- One sheet of an eight-pole motor's stator. The stack is 55 mm long and is also the motor's outer body.
- Datum: shaft axis.
- Rotor: 90.4 mm across its bandage, field about 0.9 T at the gap, 273 Hz.
- Twelve coils, each round one tooth, 162 turns of 0.63 mm wire, laid by a needle from the bore. Film of 0.25 mm lines the slots.
- Shields at the ends: flats 154 to 155 apart and 72 wide before their corners are rounded, valleys 148 across.
- Through the stack: four M6 bolts at (70.3, -32.5) and each quarter turn.
- Into each end of the stack: two 4 mm spring pins at ±(73.1, 18), 3.5 mm deep in the sheets.
- End insulators: four 2.4 mm pegs at radius 66.5, at 45°.
- Cooled by still air on its outer edge.
- Number a year: 1,320,000 for 12,000 motors.

A progressive die is the only sensible source for 1.3 million sheets. M400-50A at 0.5 mm needs 110 sheets a stack; 0.35 mm would lose less heat at 273 Hz, but needs 157.

The bore is 92 mm, for a running gap of 0.8 mm. Each tooth serves 24 mm of bore, so a 13 mm tooth sees at most 0.9 × 24 / 13 = 1.7 T. Its flux parts to both sides, which asks for 6.5 mm of iron a side at the tooth's root. Behind the slots it asks for more: neighbouring teeth peak a third of a cycle apart, and the iron between them carries up to 1/√3 of a tooth's peak, so 13 / √3 = 7.5 mm. The least there is 8.0 mm, at a bolt hole. The peg holes narrow four tooth roots to 5.3 mm a side, which is short of the 6.5: at its peak the flux there reaches 1.7 × 6.5 / 5.3 = 2.1 T and saturates the iron. At about 50 A/mm over the 3 mm of a hole, that takes 150 A of the 3,400 A that a magnet gives, so these four teeth lose some 4% of their peak flux.

The slot mouths are 3.5 mm wide, to pass the needle. The tooth tips are 2.5 mm thick and hold the coils in. Slot corners are rounded 0.3 to 0.5 mm, so that the film can follow them.

The outline is 154.4 mm across the flats. A shallow groove in each side flat takes a weld below the surface.

The part in FreeCAD (millimetres):

```python
"""Stator lamination."""

import math
import FreeCAD as App
import Part
from FreeCAD import Vector

HALF = 77.5
FLAT = 36
VALLEY = 52.4
CORNER_R = 5
VALLEY_R = 10
WELD_GROOVE_W, WELD_GROOVE_DEPTH = 3, 0.8  # the stack's weld, along the middle of both side flats
BOLT_OUT, BOLT_ALONG = 70.3, 32.5
TIE_BOLTS = [(-BOLT_OUT, BOLT_ALONG), (-BOLT_ALONG, -BOLT_OUT), (BOLT_OUT, -BOLT_ALONG), (BOLT_ALONG, BOLT_OUT)]
CLEARANCE = {3: 3.4, 5: 5.5, 6: 6.6}
SPRING_PIN_D = 4
SPRING_PINS = [(-73.1, -18), (73.1, 18)]
SHEET = 0.5
STACK_INSET = 0.3
SLOTS = 12
HALF_PITCH = 180 / SLOTS
STATOR_BORE = 92
TOOTH_W, TOOTH_ROOT = 13, 65
TIP_R, SLOT_MOUTH = 48.5, 3.5
SLOT_CORNER_R = 0.5
STACK_PIN_HOLE = SPRING_PIN_D + 0.05
PEG_R = 66.5
PEG_HOLE = 2.8


def polar(radius, angle):
    return radius * math.cos(math.radians(angle)), radius * math.sin(math.radians(angle))


def turned(x, y, angle):
    c, s = polar(1, angle)
    return x * c - y * s, x * s + y * c


PEGS = [polar(PEG_R, 45 + 90 * k) for k in range(4)]


def rounded(corners):
    """A polygon through corners (x, y) or (x, y, radius)."""
    points = [Vector(c[0], c[1], 0) for c in corners]
    bends = []
    for i, corner in enumerate(points):
        if len(corners[i]) < 3:
            bends.append((corner,))
            continue
        radius = corners[i][2]
        back = (points[i - 1] - corner).normalize()
        ahead = (points[(i + 1) % len(points)] - corner).normalize()
        half_angle = back.getAngle(ahead) / 2
        reach = radius / math.tan(half_angle)
        middle = (back + ahead).normalize() * (radius / math.sin(half_angle) - radius)
        bends.append((corner + back * reach, corner + middle, corner + ahead * reach))
    edges = []
    for i, bend in enumerate(bends):
        edges.append(Part.LineSegment(bends[i - 1][-1], bend[0]).toShape())
        if len(bend) == 3:
            edges.append(Part.Arc(*bend).toShape())
    return Part.Face(Part.Wire(edges))


def body_corners(inset=0.0):
    slope = math.atan2(VALLEY - FLAT, HALF - VALLEY)
    half, flat = HALF - inset, FLAT - inset * math.tan(math.pi / 4 - slope / 2)
    valley = VALLEY - inset / (math.sin(slope) + math.cos(slope))
    quarter = [(half, flat, CORNER_R - inset), (valley, valley, VALLEY_R + inset), (flat, half, CORNER_R - inset)]
    return [(*turned(x, y, 90 * k), r) for k in range(4) for x, y, r in quarter]


def slot_corners(inset=0.0):
    """A winding slot about +X, with its mouth; inset narrows it at the tips, the flanks and the bottom."""
    cos, sin = polar(1, HALF_PITCH)
    tip, flank, root = TIP_R + inset, TOOTH_W / 2 + inset, TOOTH_ROOT - inset
    half = [(STATOR_BORE / 2 - 1, SLOT_MOUTH / 2), (tip, SLOT_MOUTH / 2, 0.3), (tip, (tip * sin - flank) / cos, 0.3), (*turned(root, -flank, HALF_PITCH), SLOT_CORNER_R)]
    return half + [(root / cos, 0, SLOT_CORNER_R)] + [(x, -y, *r) for x, y, *r in half[::-1]]


def stack_corners():
    """The body's section, with a groove for the weld in each side flat."""
    flat = HALF - STACK_INSET
    half = [(flat, -WELD_GROOVE_W / 2, 1.5), (flat - WELD_GROOVE_DEPTH, 0, 1.5), (flat, WELD_GROOVE_W / 2, 1.5), *body_corners(STACK_INSET)[:6]]
    return half + [(-x, -y, r) for x, y, r in half]


sheet = rounded(stack_corners()).extrude(Vector(0, 0, SHEET))
sheet = sheet.cut(Part.makeCylinder(STATOR_BORE / 2, SHEET))

slot = rounded(slot_corners()).extrude(Vector(0, 0, SHEET))
cutters = [slot.rotated(Vector(0, 0, 0), Vector(0, 0, 1), 2 * HALF_PITCH * k) for k in range(SLOTS)]
for places, d in ((TIE_BOLTS, CLEARANCE[6]), (SPRING_PINS, STACK_PIN_HOLE), (PEGS, PEG_HOLE)):
    for x, y in places:
        cutters.append(Part.makeCylinder(d / 2, SHEET, Vector(x, y, 0)))

result = sheet.cut(cutters).removeSplitter()
Part.show(result)
```
